Inside a robot's elbow, four panel plugs let the wrist's leads be parted from the harness, and a clamp beside them anchors those leads while the forearm rolls. The bracket that carries both stands on a motor plate with two M4 threads 30 mm apart; from their midpoint, the clamped leads run square to the plate, 44 mm to one side, with the clamp's middle 54 mm up. The clamp has an M4 insert and holds its leads 30 mm off its seat. Two plugs have M16 threads and 18 mm bodies, two have M12 threads and 14 mm bodies; all are 34 mm long and face the plate, with nuts 4 mm wider across flats than the thread. A motor 116 mm long stands on the same plate, 24 mm from the midpoint at right angles to that offset. Expect 50 N of pull on the leads; 300 are needed a year.

The clamp needs a seat along the leads and the plugs need a wall across them. One strip of 3.04 mm S235, laser cut, bent twice into a Z and zinc plated, gives both.

The web's outer face stands 14 mm from the screw line, so the clamp's 30 mm brings the leads to 44 mm. A 50 N pull bends the web by 50 × 31.5 = 1.6 N m, or 24 MPa at the clamp hole.

The wall's inner face is 131 mm up, 15 mm behind the motor's end. The plug bodies reach down to 97 mm, which leaves the leads 37 mm to bend before the clamp.

The plugs stand in two columns, 13 mm to each side of the leads, with M16 and M12 holes 24 mm apart in each. The 18 mm bodies keep 8 mm between them for fingers. A width of 48 mm leaves 4.85 mm of metal outside the holes.

CAD program (CadQuery, mm):

```python
"""Plug bracket."""

import cadquery as cq

THICK_SHEET = 3.04
CLEAR = {3: 3.4, 4: 4.5, 5: 5.5, 6: 6.6, 8: 9, 10: 11, 16: 18}
ELBOW_CLAMP_HEIGHT, ELBOW_CLAMP_SCREW = 30, 4
PLUG_FOOT_SCREWS = [(0, -15), (0, 15)]
PLUG_TOE, PLUG_WEB, PLUG_WALL, PLUG_WALL_END, PLUG_WIDTH, PLUG_CLAMP_AT = -7, 14, 134, 70, 48, 54
POWER_PLUG, ENCODER_PLUG = (16, 18, 34), (12, 14, 34)  # thread, body, length; no half fits another lead's: the sizes differ, and so do the keys of bend and twist
WRIST_PLUGS = {axis: {POWER_PLUG: (x, -11), ENCODER_PLUG: (x, 13)} for axis, x in (("bend", PLUG_WEB + ELBOW_CLAMP_HEIGHT - 13), ("twist", PLUG_WEB + ELBOW_CLAMP_HEIGHT + 13))}

t = THICK_SHEET
bracket = (
    cq.Workplane("XZ")
    .moveTo(PLUG_TOE, 0)
    .lineTo(PLUG_WEB - 2 * t, 0)
    .tangentArcPoint((PLUG_WEB, 2 * t), relative=False)
    .lineTo(PLUG_WEB, PLUG_WALL - 2 * t)
    .tangentArcPoint((PLUG_WEB + t, PLUG_WALL - t), relative=False)
    .lineTo(PLUG_WALL_END, PLUG_WALL - t)
    .lineTo(PLUG_WALL_END, PLUG_WALL)
    .lineTo(PLUG_WEB + t, PLUG_WALL)
    .tangentArcPoint((PLUG_WEB - t, PLUG_WALL - 2 * t), relative=False)
    .lineTo(PLUG_WEB - t, 2 * t)
    .tangentArcPoint((PLUG_WEB - 2 * t, t), relative=False)
    .lineTo(PLUG_TOE, t)
    .close()
    .extrude(PLUG_WIDTH / 2, both=True)
    .edges("|Z and >X")
    .fillet(6)
)

foot_holes = cq.Workplane("XY").pushPoints(PLUG_FOOT_SCREWS).circle(CLEAR[4] / 2).extrude(t)
clamp_hole = (
    cq.Workplane("YZ", origin=(PLUG_WEB, 0, PLUG_CLAMP_AT))
    .circle(CLEAR[ELBOW_CLAMP_SCREW] / 2)
    .extrude(-t)
)
bracket = bracket.cut(foot_holes).cut(clamp_hole)

for plugs in WRIST_PLUGS.values():
    for (thread, *_), at in plugs.items():
        plug_hole = (
            cq.Workplane("XY", origin=(0, 0, PLUG_WALL - t))
            .center(*at)
            .circle((thread + 0.3) / 2)
            .extrude(t)
        )
        bracket = bracket.cut(plug_hole)

result = bracket
```
